This bracket joins a swinging leg to the upright drive unit of a toy car. It is in full view, and should look like a machined clevis.

Datum: the hinge pin's axis; x toward the drive unit, y up, z along the pin from the leg's middle.

- Leg end: 12 mm wide, 5.8 mm radius, turning on a 3 mm steel pin 19 mm long that must stay fixed in the bracket. The leg swings from upright to 80 degrees away from the drive unit. Just above its end it is up to 6.7 mm in radius.
- Drive unit: flat face at x 20. On it a rim 2.4 mm high encloses a seat 18.2 mm wide, from y −5.1 to 13.6, open above and below over a width of 7.5 mm.
- Screw holes of 1.8 mm in that face at y 17 and −8.5, z 0.
- Load at the pin: 60 N upward with the leg upright; with the leg spread, 50 N away from the drive unit and 27 N downward.
- 200,000 a year.

The upward load acts 20 mm off the face and tries to pull the bottom away. Tilting on the foot's upper edge at y 13.5, the lower screw sees 60 × 20 / 22 = 55 N, which a 2.3 mm tapping screw holds; the spread leg asks less of either screw. The foot fills the rimmed seat with 0.1 mm of play, so the rim takes the shear and the screws don't.

I mould it in coloured ABS. The gap for the leg is about 12.8 mm wide at the pin and ends at x 8.5, clear of the leg's 6.7 mm radius. From the other side a hollow reaches to 2 mm behind that gap, so there is no thick block to sink. One slide forms the gap, another the foot and its hollow.

The pin's bore is 2.97 mm through both cheeks, a press fit; the leg turns and the pin stays. The screw lugs are 5 mm high with sunk heads. An X-shaped rib in a shallow panel gives each cheek its machined look.

The part in FreeCAD (millimetres):

```python
"""Leg fork."""

import math
import FreeCAD as App
import Part
from FreeCAD import Vector

DRAFT = 1.0
SMALL_CLEAR = 2.6
SMALL_WELL = 4.8
PIN_FIT = 2.97
LEAD_IN = 0.4
FORK_REACH = 20
FORK_HALF, FORK_GAP, FORK_LUGS, LUG_H, LUG_HALF = 9, 6.3, (17, -8.5), 5, 3.6


def outline(points, z=0):
    """A polygon."""
    corners = [Vector(x, y, z) for x, y in points]
    return Part.makePolygon(corners + corners[:1])


def oblong(sides, z=0, inset=0):
    x0, x1, y0, y1 = sides
    x0, x1, y0, y1 = x0 + inset, x1 - inset, y0 + inset, y1 - inset
    return outline([(x0, y0), (x1, y0), (x1, y1), (x0, y1)], z)


def hull(circles, z=0, inset=0):
    """The belt round circles (x, y, r) that are listed anticlockwise."""
    ways = [math.atan2(b[1] - a[1], b[0] - a[0]) - math.acos((a[2] - b[2]) / math.dist(a[:2], b[:2])) for a, b in zip(circles, circles[1:] + circles[:1])]

    def on(c, way):
        r = c[2] - inset
        return Vector(c[0] + r * math.cos(way), c[1] + r * math.sin(way), z)

    edges = []
    for k, c in enumerate(circles):
        middle = ways[k - 1] + (ways[k] - ways[k - 1]) % math.tau / 2
        edges.append(Part.Arc(on(c, ways[k - 1]), on(c, middle), on(c, ways[k])).toShape())
        edges.append(Part.LineSegment(on(c, ways[k]), on(circles[(k + 1) % len(circles)], ways[k])).toShape())
    return Part.Wire(edges)


def bar(a, b, w, z=0):
    return hull([(*a, w / 2), (*b, w / 2)], z)


def lean(height, taper=DRAFT):
    """How far a drafted wall leans over that height."""
    return height * math.tan(math.radians(taper))


def drawn(section, sizes, z1, edge=0, taper=DRAFT):
    """A section drawn from the XY plane to z1, narrowing by the draft; its far edges are rounded."""
    solid = Part.makeLoft([section(sizes), section(sizes, z1, lean(abs(z1), taper))], True, True)
    if edge:
        rim = [e for e in solid.Edges if all(abs(v.Z - z1) < 1e-5 for v in e.Vertexes)]
        solid = solid.makeFillet(edge, rim)
    return solid


def bore(d, z0, z1, lead=0.3):
    """A bore through a hub, with a lead-in at both ends."""
    r = d / 2
    return [
        Part.makeCylinder(r, z1 - z0, Vector(0, 0, z0)),
        Part.makeCone(r + lead, r, lead, Vector(0, 0, z0)),
        Part.makeCone(r, r + lead, lead, Vector(0, 0, z1 - lead)),
    ]


FORK_END_R, FORK_TOP, FORK_THROAT = 5, 13.5, 8.5


def fork_hollows():
    """The gap for the leg and the screw wells, then the hollow toward the drive unit and the screw holes."""
    half = FORK_GAP + 0.15
    gap = drawn(oblong, (-half, half, -11, 19), FORK_THROAT + 6, taper=0.6)
    gap.Placement = App.Placement(Vector(-6, 0, 0), App.Rotation(Vector(0, 1, 0), 90))
    wells = [Part.makeCylinder(SMALL_WELL / 2, LUG_H - 2.6, Vector(FORK_REACH - LUG_H, v, 0), Vector(1, 0, 0)) for v in FORK_LUGS]
    hollow = drawn(oblong, (-FORK_GAP - 0.3, FORK_GAP + 0.3, -FORK_END_R + 2, FORK_TOP - 3), FORK_REACH - FORK_THROAT - 2)
    hollow.Placement = App.Placement(Vector(FORK_REACH, 0, 0), App.Rotation(Vector(0, 1, 0), -90))
    holes = [Part.makeCylinder(SMALL_CLEAR / 2, 3, Vector(FORK_REACH, v, 0), Vector(-1, 0, 0)) for v in FORK_LUGS]
    return [gap, *wells, hollow, *holes]


cheek = [(0, 0, FORK_END_R), (FORK_REACH + 3, -FORK_END_R + 1, 1), (FORK_REACH + 3, FORK_TOP - 1, 1), (11, FORK_TOP - 2, 2)]
panel = [(5.5, -2.6), (17.6, -2.6), (17.6, 10.2), (10.5, 9.6), (5.5, 4.6)]
pads, pockets = [], []
for side in (-1, 1):
    pads.append(drawn(hull, cheek, side * FORK_HALF, edge=0.6))

    # sunk panel with a raised cross
    z = side * FORK_HALF
    depth = Vector(0, 0, -side * 0.6)
    bars = [bar((9, -0.5), (15.5, 7.5), 1.1, z), bar((9, 7), (15.5, -0.5), 1.1, z)]
    recess = Part.Face(outline(panel, z)).extrude(depth)
    for b in bars:
        recess = recess.cut(Part.Face(b).extrude(depth))
    pockets.append(recess)

    pads.append(Part.makeCone(4, 4 - lean(0.6), 0.6, Vector(0, 0, z), Vector(0, 0, side)))
    for v in FORK_LUGS:
        pads.append(drawn(oblong, (FORK_REACH - LUG_H, FORK_REACH + 2, v - LUG_HALF, v + LUG_HALF), side * LUG_HALF, edge=0.6))

pockets.append(Part.makeBox(9, 50, 24, Vector(FORK_REACH, -20, -12)))
pockets += fork_hollows()
pockets += bore(PIN_FIT, -FORK_HALF - 0.6, FORK_HALF + 0.6, LEAD_IN)

part = pads[0].multiFuse(pads[1:]).removeSplitter()
for pocket in pockets:
    part = part.cut(pocket)

result = part.removeSplitter()
Part.show(result)
```
